Eight buckets on an endless belt lift plastic flakes, up to 5 mm in size, from a shredder to a hopper, and visitors watch them climb. We need 40 a year.

The polyurethane belt is 58 mm wide and climbs at 35°. It bends round pulleys so that its outer face runs at a radius of 17 mm. The side guides stand 49 mm apart. Round the lower pulley a casing has an inside radius of 44 mm, and a flake caught there must not jam.

Each bucket should lift 10 cm³, level full. It has to stay on the belt round both pulleys and let everything fall out at the top.

Only a narrow foot can be fixed to a belt that bends at 17 mm, so the bucket stands on a strip 6 mm long, bonded with elastic adhesive. The belt itself is the rest of the floor. The side walls rise 1 mm toward their front ends, so they don't rub on it.

The back wall is 20 mm high. On a 35° slope a level filling then reaches 20 / tan 35° = 28.6 mm forward, and the sides are about as long. Inside the 2 mm walls that holds about 11 cm³. The front is open, so the flakes slide out at the top.

At 45 mm wide it clears each guide by 2 mm. Its top corner turns at a radius of 37 mm, which leaves 7 mm to the casing, more than a flake.

It is printed in clear PETG on its back wall, so the sides stand upright without supports.

The part in CadQuery (millimetres):

```python
"""Bucket."""

import cadquery as cq

BUCKET_W = 45
BUCKET_L = 30
BUCKET_H = 20
BUCKET_WALL = 2
BUCKET_FOOT = 6

# its foot stands on z = 0, and it travels toward +X
heel = -BUCKET_FOOT / 2
bucket = (
    cq.Workplane("XZ")
    .polyline([
        (heel, 0),
        (-heel, 0),
        (heel + BUCKET_L, 1),
        (heel + BUCKET_L, 5),
        (heel + BUCKET_WALL, BUCKET_H),
        (heel, BUCKET_H),
    ])
    .close()
    .extrude(BUCKET_W / 2, both=True)
)
inside = (
    cq.Workplane("XZ")
    .polyline([
        (heel + BUCKET_WALL, BUCKET_WALL),
        (-heel, BUCKET_WALL),
        (-heel, 0),
        (BUCKET_L, 0),
        (BUCKET_L, BUCKET_H),
        (heel + BUCKET_WALL, BUCKET_H),
    ])
    .close()
    .extrude(BUCKET_W / 2 - BUCKET_WALL, both=True)
)

result = bucket.cut(inside)
```
